Outer cover of a facade robot's body, which also seats its arm. Origin at the centre, x across, y up, mm.

- Body outline: 490 × 520, corner radius 70.
- Frame screws: M4 at (0/±130, ±247), (±232, 0/±130), (±36, −110/130/215); 3.5 mm tapping at (±172, ±251), (±236, ±174).
- Arm foot: M6 at (±36, ±44); 5 mm dowels at (57, 0), (−53.6, 19.5); central cup 75.7 across; about 70 N m with the arm stretched out. It must refit one way only.
- Battery 250 × 88 at (−10, −188) lifts out; its lid's upper M4 screws at (0/±130, −127).
- Fan outlets at (±155, 75): bore 90, hub 56. Keep fingers out.
- Clamp screws: M4 at (−140 ± 11, −10), (−78 ± 11, −85).
- M16 sockets at (80, 170), (205, 222), (−130, 170); 4 mm earth studs at (−75, 170/205).
- Rain; 20 yearly.

Nearly everything here is a hole in a flat panel, so I cut it by laser from 3 mm aluminium 6061-T6. The arm's M6 screws pass through into the frame, so the sheet is clamped between foot and frame and doesn't carry the 70 N m alone.

One dowel has a reamed 5 mm hole. The other has a milled slot 6 mm long that points at the first, so it fixes the angle without fighting the distance between them. The dowels aren't opposite each other, so the arm fits one way only.

Over each fan are eight slots, 8 mm wide at 11.5 mm pitch. They open about 4,600 mm², more than the 3,900 mm² between the fan's bore and hub, and still keep fingers out.

The battery opening is 300 × 94 mm, which leaves at least 2 mm round the pack. Lid and clamp screws go into clinch nuts, because 3 mm of sheet holds few threads.

The model, in CadQuery:

```python
"""Deck."""

import math
import cadquery as cq

CLEAR = {2.5: 2.9, 3: 3.4, 4: 4.5, 5: 5.5, 6: 6.6, 8: 9.0}
CLINCH_HOLE = {4: 5.4, 6: 8.7}
SLIP = 0.04  # added to the slot's width, so that the dowel slides in
TAPPING_CLEAR = 4.0
PANEL_HOLE = 16.5
BODY_W, BODY_H, BODY_R = 490, 520, 70
DECK_T = 3
WALL_HOLE = 13
WALL_SCREWS = (-130, 0, 130)
CORNER_SCREWS = ((172, 251), (236, 174))
QUARTERS = ((1, 1), (-1, 1), (-1, -1), (1, -1))
HATCH_Y = -187
HATCH_OPENING = (300, 94)
HATCH_SCREWS = [(x, side * (HATCH_Y + BODY_H / 2 - WALL_HOLE)) for side in (-1, 1) for x in WALL_SCREWS]  # the lower row goes on into the bottom wall
GNSS_AT, WHIP_AT, TETHER_AT = (80, 170), (205, 222), (-130, 170)
DECK_STUDS = ((-75, 170), (-75, 205))
CLAMPS = {"Tether clamp": (-140, -10), "Camera cable clamp": (-78, -85)}  # they bear the lengths that hang to the ground
CLAMP_SCREWS = ((-11, 0), (11, 0))
FAN_AT = (155, 75)
FAN_BORE = 90
GRILLE_SLOT, GRILLE_PITCH = 8, 11.5  # a finger stays out
CHANNEL = 18
CLIMBER_HOLE = 18
CLIMBER_SCREWS = (-110, 130, 215)
CLIMBER_X = CHANNEL + CLIMBER_HOLE
BASE_OPENING = 76
BASE_BOLT_Y = 44
BASE_DOWEL, BASE_DOWEL_R, BASE_DOWEL_ANGLES = 5, 57, (0, 160)  # the arm goes back on in one way only
DECK_SLOT = 6  # the second dowel goes into a slot of this length, which points at the first


def polar(r, angle):
    return r * math.cos(math.radians(angle)), r * math.sin(math.radians(angle))


BASE_BOLTS = [(sx * CLIMBER_X, sy * BASE_BOLT_Y) for sx, sy in QUARTERS]
BASE_PINS = [polar(BASE_DOWEL_R, angle) for angle in BASE_DOWEL_ANGLES]


def quartered(points):
    return [(sx * x, sy * y) for sx, sy in QUARTERS for x, y in points]


WALL_POINTS = [(x, side * (BODY_H / 2 - WALL_HOLE)) for side in (1, -1) for x in WALL_SCREWS]
WALL_POINTS += [(side * (BODY_W / 2 - WALL_HOLE), y) for side in (1, -1) for y in WALL_SCREWS]
CLIMBER_POINTS = [(side * CLIMBER_X, y) for side in (1, -1) for y in CLIMBER_SCREWS]
FANS = [(side * FAN_AT[0], FAN_AT[1]) for side in (1, -1)]
CLAMP_POINTS = [(x0 + x, y0 + y) for x0, y0 in CLAMPS.values() for x, y in CLAMP_SCREWS]
HATCH_NUTS = [(x, HATCH_Y + y) for x, y in HATCH_SCREWS if y > 0]

hatch = (
    cq.Workplane("XY")
    .center(0, HATCH_Y)
    .rect(*HATCH_OPENING)
    .extrude(DECK_T)
    .edges("|Z")
    .fillet(5)
)

deck = (
    cq.Workplane("XY")
    .rect(BODY_W, BODY_H)
    .extrude(DECK_T)
    .edges("|Z")
    .fillet(BODY_R)
    .cut(hatch)
    .faces(">Z")
    .workplane(origin=(0, 0, 0))
)

# a grille over each fan
rows = round(FAN_BORE / 2 / GRILLE_PITCH)
for row in range(-rows, rows):
    y = (row + 0.5) * GRILLE_PITCH
    length = round(2 * math.sqrt((FAN_BORE / 2 + 1) ** 2 - y * y))
    deck = deck.pushPoints([(x0, y0 + y) for x0, y0 in FANS]).slot2D(length, GRILLE_SLOT).cutThruAll()

for points, d in [
    (WALL_POINTS + CLIMBER_POINTS, CLEAR[4]),
    (quartered(CORNER_SCREWS), TAPPING_CLEAR),
    (BASE_BOLTS, CLEAR[6]),
    ([(0, 0)], BASE_OPENING),
    (HATCH_NUTS + CLAMP_POINTS, CLINCH_HOLE[4]),
    ([GNSS_AT, WHIP_AT, TETHER_AT], PANEL_HOLE),
    (DECK_STUDS, 4),
    (BASE_PINS[:1], BASE_DOWEL),
]:
    deck = deck.pushPoints(points).hole(d)

(x0, y0), (x1, y1) = BASE_PINS
slot_angle = math.degrees(math.atan2(y1 - y0, x1 - x0))
deck = deck.pushPoints([(x1, y1)]).slot2D(DECK_SLOT, BASE_DOWEL + SLIP, slot_angle).cutThruAll()

result = deck
```
